This is the load-bearing inner side of a bed's padded right headboard post. Datum: the post's front edge (y, rearward) and the floor (z), in mm.

1. Finished outline: 132 wide, round-topped. Its centreline rises at y 66 to z 335, bends rearward through 11° at R1100, then runs straight for 348. Stay at least 4 inside it, above z 55.
2. M8 bolts enter from the inner face, reach 16 to 17 into this part, and need steel threads: (47, 76), (89, 76), (27, 171), (27, 251), (27, 303), and five at 50 pitch from (141.6, 620.2), rising along the 11° lean.
3. Four spacer blocks lie flat on the outer face. Countersunk 3.5 screws hold them: (24, 67), (108, 67), (24, 324), (108, 324), (47.1, 563.7), (129.5, 547.7), (109.3, 883.7), (191.7, 867.7).
4. Load: 350 N rearward at z 1,000, held at z 303 and below.
5. 5,000 a year.

Plywood suits a curved post, because its crossed veneers leave no short grain at the bend. I take 18 mm sheet, routed to an outline 5 mm inside the finished post, so 122 mm wide. At the bolt hole at z 303 the push gives 350 x 697 = 244,000 N·mm, about 7 N/mm² on what the holes and rounding leave.

The threads are bought tee nuts, pressed in from the outer face so that each bolt pulls its nut into the wood. They need 10 mm holes. Seats 23 mm wide and 1.5 mm deep let the flanges in flush, so the blocks lie flat. A bolt that reaches 16 mm in then engages 9 mm of thread.

The screw holes are 4 mm, countersunk on the inner face. That face's edge is rounded to 12 mm, except at the base, so the cover turns it softly. Seats and countersinks lie on opposite faces, so the sheet is machined from both sides.

The part in OpenSCAD (millimetres):

```openscad
// Right post core. The tee nuts' flanges are let in flush, under the blocks.

$fn = 96;
eps = 0.01;

END_Y = 1020;  // the rails' ends
FOOT_H = 55;
DECK_Z = 221;  // top of the ledges and the beam
COVER = 1;  // faux leather, a PU-coated fabric
BATTEN = 22;
TEE_NUT_T = 1.5;
TEE_NUT_HOLE = 10;
TEE_NUT_SEAT = 23;
SCREW_HEAD = 7;
SCREW_HOLE = 4;
ANGLE_HOLE = 26;
ANGLE_PITCH = 50;
LINK_Z = 303;
LINK_PITCH = 54;
BAR_BRACKET_PITCH = 80;
SPLICE_Y = 1030;
SPLICE_Z = 76;
SPLICE_BOLTS = [37, 79];
TUBE_H = 20;
BEAM_Z = DECK_Z - TUBE_H / 2;
CORE_Z = FOOT_H + COVER;
POST_W = 132;
POST_KNEE_Z = 335;
POST_KNEE_R = 1100;
POST_UPPER = 348;
LEAN = 11;
POST_CORE_T = 18;
POST_CORE_R = 12;
POST_FOAM = 4;
POST_KNEE = [POST_W / 2 + POST_KNEE_R * (1 - cos(LEAN)), POST_KNEE_Z + POST_KNEE_R * sin(LEAN)];  // (y, z)
POST_TOP = POST_KNEE + POST_UPPER * [sin(LEAN), cos(LEAN)];  // centre of the round top
POST_WOOD = COVER + POST_FOAM;  // from the cover's outside to the wood
BLOCK_X = COVER + POST_CORE_T;
BLOCK_SCREWS = [-42, 42];
PAD = 12;
TOP_RAIL_H = 45;
BASE_Z = COVER + BATTEN;
HEAD_H = 470;
HEAD_R = 60;
HEAD_TOP = 18;
HEAD_SETBACK = 2;
HEAD_BACK_Z = HEAD_H - COVER - PAD - TOP_RAIL_H;
HEAD_BOLT_ZS = [for (k = [0:4]) (BASE_Z + HEAD_BACK_Z) / 2 + (k - 1.5) * ANGLE_PITCH];  // the top one is for the raised setting
HEAD_Y = HEAD_SETBACK + HEAD_R + HEAD_TOP - POST_W / 2;
HEAD_Z = POST_W / 2 - HEAD_SETBACK - HEAD_H;

// The (y, z) of a point on the leaning part, measured from the centre of the round top.
function upper(y, z) = POST_TOP + [y * cos(LEAN) + z * sin(LEAN), z * cos(LEAN) - y * sin(LEAN)];

SPLICE_HOLES = [for (y = SPLICE_BOLTS) [SPLICE_Y - END_Y + y, SPLICE_Z]];
LINK_HOLES = [[LINK_PITCH / 2, LINK_Z]];
BRACKET_HOLES = [for (side = [-1, 1]) [LINK_PITCH / 2, BEAM_Z + side * BAR_BRACKET_PITCH / 2]];
HEIGHT_HOLES = [for (z = HEAD_BOLT_ZS) upper(HEAD_Y + ANGLE_HOLE, HEAD_Z + z)];
POST_HOLES = concat(SPLICE_HOLES, BRACKET_HOLES, LINK_HOLES, HEIGHT_HOLES);
POST_SCREWS = concat(
    [for (z = [CORE_Z + BATTEN / 2, POST_KNEE_Z - BATTEN / 2], y = BLOCK_SCREWS) [POST_W / 2 + y, z]],
    [for (z = [BATTEN / 2 - POST_UPPER, -BATTEN / 2], y = BLOCK_SCREWS) upper(y, z)]
);

half = POST_W / 2 - POST_WOOD;

// Cross-section of the post: thickness along x, width along y, rounded at x = 0.
module post_section() {
    intersection() {
        translate([0, -half])
            square([POST_CORE_T, 2 * half]);
        hull()
            for (x = [POST_CORE_R, POST_CORE_T], side = [-1, 1])
                translate([x, side * (half - POST_CORE_R)])
                    circle(r = POST_CORE_R, $fn = 96);
    }
}

module post_blank() {
    // upright part
    translate([COVER, POST_W / 2, CORE_Z])
        linear_extrude(height = POST_KNEE_Z - CORE_Z + eps)
            post_section();

    // knee
    translate([COVER, POST_W / 2 + POST_KNEE_R, POST_KNEE_Z])
        rotate([90, 0, 90])
            rotate([0, 0, 180 - LEAN])
                rotate_extrude(angle = LEAN, $fn = 1440)
                    translate([POST_KNEE_R, 0])
                        rotate(90)
                            post_section();

    // leaning part and its round top
    translate([COVER, POST_TOP[0], POST_TOP[1]])
        rotate([-LEAN, 0, 0]) {
            translate([0, 0, -POST_UPPER - eps])
                linear_extrude(height = POST_UPPER + eps)
                    post_section();
            rotate([90, 0, 90])
                rotate_extrude($fn = 192)
                    intersection() {
                        rotate(90) post_section();
                        square([half + 1, POST_CORE_T + 1]);
                    }
        }
}

module tee_nut_hole() {
    rotate([0, 90, 0]) {
        translate([0, 0, COVER - eps])
            cylinder(d = TEE_NUT_HOLE, h = POST_CORE_T + 2 * eps);
        translate([0, 0, BLOCK_X - TEE_NUT_T])
            cylinder(d = TEE_NUT_SEAT, h = TEE_NUT_T + eps);
    }
}

module screw_hole() {
    translate([COVER - eps, 0, 0])
        rotate([0, 90, 0]) {
            cylinder(d = SCREW_HOLE, h = POST_CORE_T + 2 * eps);
            cylinder(r1 = SCREW_HEAD / 2 + eps, r2 = 0, h = SCREW_HEAD / 2 + eps);
        }
}

module core() {
    difference() {
        post_blank();
        for (p = POST_HOLES)
            translate([0, p[0], p[1]])
                tee_nut_hole();
        for (p = POST_SCREWS)
            translate([0, p[0], p[1]])
                screw_hole();
    }
}

core();
```
